The nose camera of a toy drone sits in a small two-part housing that tilts by hand. Design the front part. Datum: the tilt axis, with z forward along the line of sight, in mm.

- The rear part meets it at z 3.1, with an outline of 26.4 x 10.6 and 1.3 corners.
- Two 1.4 mm tapping screws come from behind at 9.6 to each side, and reach 3 past that plane.
- Camera module: base 8 x 8 x 2.6 with its back at z 5, then a barrel 5.6 diameter and 2 long, then a lens 1.9 diameter and 0.7 long. A ribbon folds past its edge, so 8.3 of inside height is needed. The module is glued in.
- The craft's cheeks stand 13.45 to each side. Stops 5.32 above the axis, 10 to 13.45 to each side and z 1.5 to 3.7, hold the housing level.
- Nothing may reach more than 14 from the axis as it tilts.
- A 10 N push on its tip must do no harm.
- 200,000 a year.

The lens ends at z 10.3, so the nose has to reach a little past it: I end it at z 11.6, which keeps the lens behind the face when the craft hits something.

It is an ABS moulding drawn straight forward, with 1.1 mm walls and only 0.6° of draft, because 10.6 mm outside must leave 8.3 mm inside. The shoulders keep the full width, since they hold the screw bosses and meet the stops. Ahead of z 8.7 only a snout about 18 mm wide goes on, its sides leaning in by 12°.

Four stepped ribs locate the module: their seats meet the front of its base at z 7.6, and their flanks hold it sideways with 0.11 to 0.13 mm to spare on each side, as their draft opens toward the rear. The lens looks through a 2.8 mm hole that opens in a shallow 130° cone, so the wall's edge stays out of a wide view. The bosses have 1.1 mm pilots, 4 mm deep.

The model, in CadQuery:

```python
"""Camera front."""

import math
import cadquery as cq

WALL = 1
DRAFT = 1
CAMERA_HALF, CAMERA_EDGE = (13.2, 5.3), 1.3
CAMERA_WALL, CAMERA_DRAFT = 1.1, 0.6  # they leave 8.3 for the module and its ribbon
CAMERA_SEAM = 3.1
CAMERA_FRONT = 8.7
SNOUT_FRONT = 11.6
SNOUT_HALF, SNOUT_TAPER = 9.1, 12  # at its root; degrees
CAMERA_SCREW_X = 9.6
MODULE_SIZE = 8
MODULE_BASE = 2.6
MODULE_BARREL_D = 5.6
SCREW_LENGTH = 4
PILOT_D = 1.1
BOSS_D = 3


def lean(height, angle=DRAFT):
    return abs(height) * math.tan(math.radians(angle))


def camera_section(z, inset):
    """The housing's rounded outline at height z, drawn in by inset."""
    half_x, half_y = CAMERA_HALF
    return (
        cq.Sketch()
        .rect(2 * (half_x - inset), 2 * (half_y - inset))
        .vertices()
        .fillet(max(CAMERA_EDGE - inset, 0.2))
        .moved(cq.Location((0, 0, z)))
    )


def camera_front_form(depth):
    """Shoulders and snout share the housing's flat top and underside."""
    half_x = CAMERA_HALF[0] - depth
    root, tip = SNOUT_HALF - depth, SNOUT_HALF - depth - lean(SNOUT_FRONT - CAMERA_FRONT, SNOUT_TAPER)
    corners = [
        (tip, SNOUT_FRONT - depth, max(1.2 - depth, 0.3)),
        (root, CAMERA_FRONT - depth, 0.4 + depth / 2),
        (half_x - 0.2, CAMERA_FRONT - depth, max(1.6 - depth, 0.3)),
    ]
    half = [(x, z) for x, z, _ in corners] + [(half_x, CAMERA_SEAM)]
    outline = half + [(-x, z) for x, z in reversed(half)]
    form = cq.Workplane("XZ").polyline(outline).close().extrude(CAMERA_HALF[1], both=True)
    for x, z, radius in corners:
        form = (
            form.edges("|Y")
            .filter(lambda e: math.hypot(abs(e.Center().x) - x, e.Center().z - z) < 0.01)
            .fillet(radius)
        )

    edge_z = SNOUT_FRONT - depth - 0.6
    housing = (
        cq.Workplane("XY")
        .placeSketch(
            camera_section(CAMERA_SEAM, depth),
            camera_section(edge_z, depth + lean(edge_z - CAMERA_SEAM, CAMERA_DRAFT)),
            camera_section(SNOUT_FRONT - depth, depth + 0.7),
        )
        .loft(ruled=True)
    )
    return form.intersect(housing)


NOSE_MODULE_Z = 5

front = camera_front_form(0).cut(camera_front_form(CAMERA_WALL))

# Lens opening in a shallow cone; stepped ribs that seat the module; screw bosses
lens_seat = (
    cq.Workplane("XY", origin=(0, 0, SNOUT_FRONT - CAMERA_WALL - 0.3))
    .circle(MODULE_BARREL_D / 2)
    .extrude(0.6)
)
front = (
    front.union(lens_seat)
    .faces(">Z")
    .workplane(origin=(0, 0, SNOUT_FRONT))
    .cskHole(2 * 1.4, 2 * 2.6, 130, depth=2)
)

rib_root = SNOUT_FRONT - WALL / 2
outer = MODULE_SIZE / 2 + 1.3
for inner, top in (
    (MODULE_SIZE / 2 + 0.07, NOSE_MODULE_Z + 0.6),
    (MODULE_SIZE / 2 - 0.8, NOSE_MODULE_Z + MODULE_BASE),
):
    ribs = (
        cq.Workplane("XY", origin=(0, 0, rib_root))
        .rarray(inner + outer, MODULE_SIZE / 2, 2, 2)
        .rect(outer - inner, 1.2)
        .extrude(top - rib_root, taper=0.6)
    )
    front = front.union(ribs)

screws = [(-CAMERA_SCREW_X, 0), (CAMERA_SCREW_X, 0)]
boss_root = CAMERA_FRONT - WALL / 2
bosses = (
    cq.Workplane("XY", origin=(0, 0, boss_root))
    .pushPoints(screws)
    .circle((BOSS_D + 0.15) / 2)
    .extrude(CAMERA_SEAM - boss_root, taper=DRAFT)
)
pilots = (
    cq.Workplane("XY", origin=(0, 0, CAMERA_SEAM))
    .pushPoints(screws)
    .circle(PILOT_D / 2)
    .extrude(SCREW_LENGTH)
)

result = front.union(bosses).cut(pilots)
```
